This part holds a servo motor in a robot's lower arm and lets the fitter tighten its belt. Datum: motor axis on the motor's mounting face, z along the shaft. The motor has a 60 mm square flange, a Ø50 pilot and four 5.5 mm holes on Ø70 at 45°, with its screws put in from the motor's side. The body hangs below.

The arm offers four M5 threads at (±68, ±22), on faces level with the motor's mounting face. The driven pulley is 182 mm away, toward (178, −40). The belt's lower edge runs at z 12.5, and the screw at (68, −22) stands between its two runs. Peak belt pull is about 150 N, besides the pretension.

The motor must shift by at least 2 mm to tension the belt. It sits in a closed, dry room. 3,000 a year.

It is a flat plate with holes, so I laser-cut it from S235 and zinc plate it. The motor's screws come from below, so the plate itself carries their threads. At 5 mm it is as thick as the M5 screws, which gives enough thread in steel. A 5 mm screw head on top then reaches z 10, which is 2.5 mm below the level of the belt.

The plate measures 154 × 62 mm. Four slots of 5.5 mm width let it slide 2.5 mm along x. The belt pulls 12.7° off that line, so 2.4 mm of the travel goes into tension. Beyond the slots 5 mm of plate is left at the ends and about 6 mm at the sides.

The centre hole is 50.3 mm, which locates the motor's pilot without a machined fit; the belt setting takes up the play. The four M5 holes are drilled and tapped in a jig after cutting.

The model, in OpenSCAD:

```openscad
// J3 motor plate.

$fn = 96;

LARGE_PLATE = 5;
CLEAR = 5.5;

// Motor
PILOT = 50;
CIRCLE = 70;
SCREW = 5;
HOLES = 4;

J3_PLATE_SIZE = [154, 62];
J3_PLATE_RADIUS = 8;
J3_PLATE_SLOTS = [for (x = [-68, 68], y = [-22, 22]) [x, y]];
BELT_TAKE_UP = 2.5;  // the driven pulleys have no flanges, so that the belts slide on

eps = 0.01;

module window(size, radius) {
    offset(r = radius)
        square([size.x - 2 * radius, size.y - 2 * radius], center = true);
}

module slot(length, width) {
    hull()
        for (x = [-length / 2, length / 2])
            translate([x, 0])
                circle(d = width);
}

module motor_threads() {
    for (k = [0 : HOLES - 1])
        rotate([0, 0, 45 + 360 * k / HOLES])
            translate([CIRCLE / 2, 0, -eps])
                cylinder(d = SCREW, h = LARGE_PLATE + 2 * eps);
}

// A motor plate as the laser cuts it: the motor's pilot hole, and slots to tighten the belt.
module plate_blank() {
    difference() {
        window(J3_PLATE_SIZE, J3_PLATE_RADIUS);
        circle(r = PILOT / 2 + 0.15);
        for (spot = J3_PLATE_SLOTS)
            translate(spot)
                slot(BELT_TAKE_UP, CLEAR);
    }
}

module motor_plate() {
    difference() {
        linear_extrude(height = LARGE_PLATE)
            plate_blank();
        motor_threads();
    }
}

motor_plate();
```
